The fan of a robot vacuum draws air down through this cover. Heights run from the motor's face; the origin is the fan's axis.

The housing below is moulded in ABS and open at z 13.8, where its drafted walls are 1.56 mm thick. Inside, it follows arcs of 32, 34 and 36 mm radius into a duct 16 mm wide, which ends 71 mm out and points 30 degrees clockwise of the robot's x axis. The impeller's shroud has its top at z 12.8 and carries a ring, 12.6 to 13.6 mm in radius, up to z 15. It turns at 15,000 rpm against 1,300 Pa, and little air may leak back past it. Above, a removable dust bin has a 22 mm port at z 18.6, sealed by a gasket 3.2 mm wide that needs a 2 mm gap and lies 1.5 mm outside the port. With the bin out, a 12 mm test finger must not reach the impeller. 100,000 a year.

The cover is an ABS plate, the same plastic as the housing, so it can be welded on without screws. If its underside were flat where it meets the housing's wall, an ultrasonic weld would not be reliably airtight there. So a pointed ridge, 0.4 mm high and 0.85 mm wide at its root, runs all the way round over the middle of that wall and melts into the joint. The plate is 1.8 mm thick and follows the volute and duct, flush with the housing's outer face to 0.04 mm. A rim 0.8 mm deep drops into the housing and centres it; half of that depth is already inside while the cover still stands on the unmelted ridge.

A round land rises to z 16.6, which leaves the gasket its 2 mm. At 31.4 mm across it carries the gasket's full width.

The impeller's ring runs in a groove in the land's underside, with 0.4 mm of room on both sides and above. Air that leaks back must turn twice through that gap. The groove leaves 1.2 mm of plastic toward the eye and above.

Two bars, 1.4 mm wide, cross the 22 mm eye. They leave gaps of 6.4 mm, about half the test finger's width, and cover little of the inlet. Whether the finger's tapered tip still touches the impeller is to be tested.

The part in CadQuery (millimetres):

```python
"""Scroll cover."""

import math
import cadquery as cq

WALL = 1.8
RIB = 1.2
DRAFT = 1.0
DEEP_DRAFT = 0.6
LEAD_IN = 0.4
PLAY = 0.2
NOZZLE_COLLAR = 1.3
SHELF_Z = 56.0
GASKET_GAP = 2.0
GASKET_W = 3.2
GASKET_LAND = NOZZLE_COLLAR + PLAY  # from each port's edge to its gasket
FAN_FACE = 37.4
EYE = 22.0
EYE_BARS = 7.8
SCROLL_R, SCROLL_STEP, SCROLL_H, SCROLL_TURN = 32.0, 2.0, 13.8, -30
DUCT_L = 71.0
DUCT_SIDE = 22.0
IMPELLER_Z = 4.0
IMPELLER_T = 1.2
BLADE_H = 6.4
EYE_RING, EYE_RING_H, EYE_RING_GAP = (12.6, 13.6), 2.2, 0.4  # a ring of the shroud runs in a groove of the cover, against leakage
RIDGE_H, RIDGE_TIP = 0.4, 0.05  # energy director of the ultrasonic weld: height, and width at its tip


def tan(angle):
    return math.tan(math.radians(angle))


def scroll_outline(z, grow=0.0):
    """A volute of three widening arcs, and its outlet duct."""
    r, step, end, side = SCROLL_R + grow, SCROLL_STEP, DUCT_L + grow, DUCT_SIDE - grow
    top = r + 3 * step
    diagonal = math.sqrt(0.5)
    last = math.asin(side / r)
    middle = (last - math.pi / 2) / 2
    return (
        cq.Workplane("XY", origin=(0, 0, z))
        .transformed(rotate=(0, 0, SCROLL_TURN))
        .moveTo(step, top)
        .threePointArc(
            (step - (r + 2 * step) * diagonal, step + (r + 2 * step) * diagonal),
            (-r - step, step),
        )
        .threePointArc(
            (-(r + step) * diagonal, step - (r + step) * diagonal),
            (0, -r),
        )
        .threePointArc(
            (r * math.cos(middle), r * math.sin(middle)),
            (r * math.cos(last), side),
        )
        .lineTo(end, side)
        .lineTo(end, top)
        .close()
    )


BLADE_Z = IMPELLER_Z + IMPELLER_T
SHROUD_Z = BLADE_Z + BLADE_H

plate = scroll_outline(SCROLL_H, WALL - PLAY).extrude(WALL)
lip = (
    scroll_outline(SCROLL_H - 0.8, -0.1).extrude(0.8)
    .cut(scroll_outline(SCROLL_H - 1, -1.2).extrude(1))
)

# A ridge over the middle of the housing's drafted wall, which melts into the weld
middle, half = (WALL - SCROLL_H * tan(DRAFT)) / 2, RIDGE_TIP / 2
ridge = (
    scroll_outline(-SCROLL_H, middle + half + RIDGE_H)
    .extrude(RIDGE_H, taper=45)
    .mirror("XY")
    .cut(scroll_outline(SCROLL_H - RIDGE_H, middle - half).extrude(RIDGE_H, taper=45))
)

land = SHELF_Z - GASKET_GAP - FAN_FACE
boss_h = land - SCROLL_H - 1
boss = (
    cq.Workplane("XY", origin=(0, 0, SCROLL_H + 1))
    .circle(EYE / 2 + GASKET_LAND + GASKET_W + boss_h * tan(DEEP_DRAFT))
    .extrude(boss_h, taper=DEEP_DRAFT)
)

inner, outer = EYE_RING
groove = (
    cq.Workplane("XY", origin=(0, 0, SHROUD_Z + IMPELLER_T))
    .circle(outer + EYE_RING_GAP)
    .circle(inner - EYE_RING_GAP)
    .extrude(EYE_RING_H + EYE_RING_GAP)
)

# Two bars keep fingers off the impeller while the bin is out
bars = (
    cq.Workplane("XY", origin=(0, 0, SCROLL_H))
    .rarray(1, EYE_BARS, 1, 2)
    .rect(EYE, RIB + 0.2)
    .extrude(WALL)
)

result = (
    plate.union(lip)
    .union(ridge)
    .union(boss)
    .faces(">Z")
    .workplane(origin=(0, 0, 0))
    .cskHole(EYE, EYE + 2 * LEAD_IN, 90)
    .cut(groove)
    .union(bars)
)
```
